Four power leads, 6.2 mm as a bundle, run along the middle of a robot's last axis, through a reducer full of oil and a hollow motor. They need a sleeve that keeps the oil off them.

Measure back from the tool flange's inner floor. The sleeve sits oil-tight in a reamed 12 mm hole from 0 to 22 and turns with the flange, ±360°. It then passes through bores of 13. From 269 to 276 a lip seal for a 12 mm shaft runs on it; the seal turns with the motor at up to 4,600 rpm. From 278 to 288 a fixed 12 mm bush supports the end. A rubber grommet follows at 289 and must not be touched.

The leads twist inside as the axis turns and must not chafe. 300 a year.

At 4,600 rpm the seal's lip rubs at π × 0.012 × 4,600 / 60 = 2.9 m/s, so the outside has to be round, smooth and hard. I take drawn tube of 42CrMo4, saw it to length, grind it centreless and hard chrome it.

The outside is 11.96, which slides into the flange's hole with room for adhesive and runs freely in the bush. It leaves 0.5 mm all round in the 13 mm bores. The bore is 10, so the 6.2 mm bundle has 3.8 mm to spare for twisting, and the wall is still 1 mm.

The length is 287. The front end is flush with the flange's floor. The rear end lies in the bush for 9 of its 10 mm and stops 2 mm short of the grommet.

Both mouths are countersunk by 0.3, inside and out. The leads then lie on no sharp edge. For the seal's lip it is too little: the rear end is still 11.36 across, where a 12 mm shaft should start at about 10, so the lip could be cut or folded if the tube were pushed in bare. The wall has no room for such a taper. I therefore have the tube fitted with a greased acetal plug in its rear mouth, 11.9 across at the tube and tapered to 9 over 20 mm, which leads the lip onto the tube. With the tube home, the plug stands 19 mm out of the bush, and it is drawn out there before the grommet is fitted. One plug serves for all the robots.

The part in build123d (millimetres):

```python
"""Lead tube. z = 0 is the tool flange's front face; its inner floor lies at z = -8, and the tube runs back from there toward -z."""

import math
from collections import namedtuple
from build123d import *

HAND = 200
SLIP = 0.04  # comes off a spigot or shaft that slides in
CENTRE = (0, 0)


def polar(radius, angle, about=CENTRE):
    return about[0] + radius * math.cos(math.radians(angle)), about[1] + radius * math.sin(math.radians(angle))


def xyz(axis, at, level):
    return {"x": (level, at[0], at[1]), "y": (at[0], level, at[1]), "z": (at[0], at[1], level)}[axis[-1]]


def corners(points):
    """An outline from its corners (a, b) or (a, b, radius), as the circles that it wraps."""
    circles = []
    for before, here, after in zip([points[-1], *points], points, [*points[1:], points[0]]):
        corner, radius = Vector(*here[:2]), here[2] if len(here) > 2 else 0
        back, on = (Vector(*before[:2]) - corner).normalized(), (Vector(*after[:2]) - corner).normalized()
        turn = on.cross(back).Z
        centre = corner + (back + on) * (radius / abs(turn)) if radius else corner
        circles.append((centre.X, centre.Y, math.copysign(radius, turn)))
    return circles


def sketch(outline, place):
    """The face inside a belt of lines and arcs round circles (a, b, radius); a negative radius is a hollow corner."""
    pairs = list(zip(outline, [*outline[1:], outline[0]]))
    normals = [math.degrees(math.atan2(q[1] - p[1], q[0] - p[0]) - math.acos((p[2] - q[2]) / math.dist(p[:2], q[:2]))) for p, q in pairs]
    edges = []
    for (p, q), arrive, leave in zip(pairs, [normals[-1], *normals], normals):
        if p[2]:
            sweep_angle = (leave - arrive) % 360 - (360 if p[2] < 0 else 0)
            edges.append(Edge.make_three_point_arc(*(place(polar(p[2], arrive + sweep_angle * k / 2, p)) for k in range(3))))
        edges.append(Edge.make_line(place(polar(p[2], leave, p)), place(polar(q[2], leave, q))))
    return Face(Wire(edges))


def revolved(axis, profile, at=CENTRE, mode=Mode.ADD):
    """A profile of (radius, level[, corner radius]) turned about an axis."""
    face = sketch(corners(profile), lambda p: xyz(axis, (at[0], at[1] - p[0]), p[1]))
    return revolve(face, Axis(xyz(axis, at, 0), xyz(axis, CENTRE, 1)), mode=mode)


def stepped(start, steps, edge=0.5, inside=False, sharp=None):
    """A lathe profile (radius, level) from steps of (diameter, end level); edges are chamfered, but for those of one diameter."""
    way, profile = -1 if inside else 1, []
    for k, (d, end) in enumerate(steps):
        proud = [d not in (0, sharp) and (not 0 <= n < len(steps) or way * (d - steps[n][0]) > 2 * edge) for n in (k - 1, k + 1)]
        profile += [(d / 2 - way * edge, start), (d / 2, start + edge)] if proud[0] else [(d / 2, start)]
        profile += [(d / 2, end - edge), (d / 2 - way * edge, end)] if proud[1] else [(d / 2, end)]
        start = end
    return profile


Turned = namedtuple("Turned", "start outside inside", defaults=((),))  # steps of (diameter, end level) along z
Servo = namedtuple("Servo", "name side length flat circle screw flange pilot shaft reach key centre sockets kg rating")  # key: from and to; centre: the thread in the shaft's end
TINY = Servo("Flange motor", 96, 165, 28, 108, 8, 12, 70, 25, 35, (-32, -16), None, 62, 4, "1.5 kW, 5 N m, 12 N m peak, 5000 rpm at most, hollow shaft")
LEAD_BUSH = (12, 14, 10)
GROMMET_SEAT = TINY.length - 6
MOTOR_6_FACE = 62
LEAD_TUBE = Turned(MOTOR_6_FACE - GROMMET_SEAT + 2 - HAND, [(LEAD_BUSH[0] - SLIP, -8)], [(10, -8)])
TUBE_EDGE = 0.3  # too little for the seal's lip: at fitting, a tapered plug in the rear mouth leads it on

with BuildPart() as piece:
    revolved("z", stepped(LEAD_TUBE.start, LEAD_TUBE.outside, TUBE_EDGE) + stepped(LEAD_TUBE.start, LEAD_TUBE.inside, TUBE_EDGE, inside=True)[::-1])

result = piece.part
```
